- Carries a spring's push to an artificial knee, to help it straighten.
- Datum: knee axis; x backwards, z up, knee straight. A hardened 3 mm pin in the thigh side stands at (10.6, -7.5) and swings round the axis through 135 degrees.
- The other end pushes on a plastic piston that slides upright at x = -17. Its spherical cup, radius 3 mm, is centred at z = -32.8, and opens above that in a cone of 120 degrees.
- The rod only pushes. It leans up to 48 degrees from upright.
- Spring force is 55 N when straight and 108 N at most, at a lean of 20 degrees: 81 and 115 N along the rod.
- Slots: 4.4 mm wide at the pin, 8 mm on the way down.
- A smear of grease at each service; dust, -10 to 50 °C. 100 a year.

Pin and cup centres are 37.5 mm apart, which is the rod's length. The pin is hard steel and gets little grease, so the rod is phosphor bronze and is its own bearing: 115 / (3 × 4) = 10 MPa in the eye.

The shank is 3 mm thick. It sees 115 / 7.1 = 16 MPa, and would buckle only near 2 kN, by Johnson's formula with a yield of 350 MPa; Euler's 3 kN would be 430 MPa, which the bronze does not reach.

The lower end is a full ball of 5.9 mm, 0.1 mm smaller than the cup. It turns freely at every lean and needs no second pin, since it never pulls. The upper end is turned as a ball of 6 mm, then milled flat on two sides to 4 mm, which leaves 0.2 mm a side in the slot. Its 3.05 mm hole keeps 0.7 mm of wall beside it at the flats and 1.5 mm between them; the push lands on the shank's side, where the metal is solid. Both ends run into the shank with 1.6 mm radii. Apart from flats and hole, one turning does it all.

CAD program (CadQuery, mm):

```python
"""Extension rod, drawn upright: the origin is the centre of the pin's hole, not the knee axis; the hole runs along y, and the ball is at the lower end."""

import math
import cadquery as cq

CRANK_PIN_D = 3
ROD_L, ROD_D, ROD_T, ROD_END_R, ROD_EYE = 37.5, 3, 4, 3, CRANK_PIN_D + 0.05


def rod_section():
    """Half of the turned piece's section: radius and height."""
    eye, ball, r, nub = ROD_END_R, ROD_END_R - 0.05, ROD_D / 2, 1.2
    neck = 1.6  # fillet between the rod and each end
    top = math.sqrt(eye**2 - nub**2)

    # heights of the neck fillets' centres, from the centres of the ball and the eye
    ball_h = math.sqrt((ball + neck) ** 2 - (r + neck) ** 2)
    eye_h = math.sqrt((eye + neck) ** 2 - (r + neck) ** 2)
    ball_k, eye_k = ball / (ball + neck), eye / (eye + neck)

    return (
        cq.Workplane("XZ")
        .moveTo(0, -ROD_L - ball)
        .threePointArc((ball, -ROD_L), ((r + neck) * ball_k, ball_h * ball_k - ROD_L))
        .tangentArcPoint((r, ball_h - ROD_L), relative=False)
        .lineTo(r, -eye_h)
        .tangentArcPoint(((r + neck) * eye_k, -eye_h * eye_k), relative=False)
        .threePointArc((eye, 0), (nub, top))
        .lineTo(0, top)
        .close()
    )


flats = (
    cq.Workplane("XY")
    .pushPoints([(0, ROD_T), (0, -ROD_T)])
    .box(4 * ROD_END_R, ROD_T, 4 * ROD_END_R)
)
pin_hole = cq.Workplane("XZ").circle(ROD_EYE / 2).extrude(ROD_T, both=True)

rod = rod_section().revolve(360, (0, 0, 0), (0, 1, 0)).cut(flats).cut(pin_hole)

result = rod
```
